On a drone's left side, aileron, elevator and rudder each have a servo sunk behind a thin skin, and one frame must suit all three. The datum is the servo's output axis at its pushrod's plane; seen from outside with aft upward, the case lies 10 to 43 mm to the right, from 8 mm below to 28 mm above, 15 mm thick about the axis, with 2.5 mm thick lugs, 8.4 mm square, at 28 right and 32 up, and 47 right and 12 up. A 20 mm arm points outward, swings 25° each way and pulls with up to 100 N; a cover is screwed on 8 mm outside the axis at 48 right and 7.5 down, 48 right and 34 up, and 12 right and 34 up. The lead leaves the case at 43 right and 0 up, 4.5 mm inside the axis. Round the frame lie foam in the wing, a plywood rib at each end in the tailplane, and in the fin only the edge of its 0.8 mm shell. The far skin is 10 mm inside the axis, the servo must come out from outside, and 180 frames are used a year.

A thin skin can't hold a screw, so the frame has to turn the servo's pull into a wide glue joint. I sinter it in PA12, since it has sunk ledges on one side and a notch on the other, and no tool would pay.

It is a ring, 58 × 51.5 mm and 15.5 mm deep, bonded in by its outside. In the fin that joint isn't wide: it is the shell's 0.8 mm edge, 212 mm round, or 170 mm². The rod's 100 N, up to 15 mm outside that edge and 24 mm beside the frame's middle, puts about 0.6 MPa on it by its pull, 0.5 MPa by tilting the frame and 0.5 MPa by twisting it. That is at most 1.6 MPa together, which epoxy on roughened nylon bears. The pocket has 0.2 mm round the case, so its walls take the rod's 100 N. It is open right through, which keeps the frame 2.5 mm from the far skin. A cut-out beside the shaft lets the arm swing.

The arm's 2 N·m tries to lift one lug and press the other, with about 100 N at their 20 mm spacing. Under each lug 6.25 mm of nylon remain, enough for the whole thread of a small tapping screw in a 1.7 mm pilot.

The outer face stands 0.5 mm proud of the servo, so the cover rests on the frame. A 7 mm notch in one wall passes the lead.

The part in build123d (millimetres):

```python
"""Left servo frame. The origin is the brief's datum, but z points inward: seen from outside, x runs to the left and y up."""

from functools import cache
from build123d import *

SERVO, SERVO_AXIS, SERVO_TOP = (36, 15, 33), 8, -10  # long, thick, high
SERVO_LUGS, LUG = ((-28, 32), (-47, 12)), 2.5
BAY, BAY_SEAT, BAY_R = (-53, 5, -12.5, 39), -8, 4  # along the hinge from, to; along the chord from, to
COVER_SCREWS = ((-48, -7.5), (-48, 34), (-12, 34))
HIGH = (Align.CENTER, Align.CENTER, Align.MAX)


def bay_face(grow=0):
    """A servo bay's outline in its own frame."""
    with BuildSketch() as bay:
        with Locations(((BAY[0] + BAY[1]) / 2, (BAY[2] + BAY[3]) / 2)):
            RectangleRounded(BAY[1] - BAY[0] + 2 * grow, BAY[3] - BAY[2] + 2 * grow, BAY_R + grow)
    return bay.sketch


@cache
def make_left_servo_frame():
    seat, top = BAY_SEAT, SERVO[1] / 2
    with BuildPart() as tub:
        extrude(Plane.XY.offset(seat) * bay_face(), top - seat)
        with BuildSketch(Plane.XY.offset(seat)):
            with Locations((SERVO_TOP - SERVO[2] - 0.2, -SERVO_AXIS - 0.2)):
                Rectangle(SERVO[2] + 11, SERVO[0] + 0.4, align=Align.MIN)
            with Locations((SERVO_TOP + 0.5, -10.5)):
                Rectangle(10.3, 10, align=Align.MIN)
        extrude(amount=top - seat, mode=Mode.SUBTRACT)
        with Locations(*[(x, y, LUG / 2) for x, y in SERVO_LUGS]):
            Box(9, 9, 20, align=HIGH, mode=Mode.SUBTRACT)
        with Locations(*[(x, y, top) for x, y in SERVO_LUGS + COVER_SCREWS]):
            Hole(1.7 / 2)
        with Locations((BAY[0], 0, top)):
            Box(24, 7, 11, mode=Mode.SUBTRACT)  # way of the lead
    return tub.part


result = make_left_servo_frame()
```
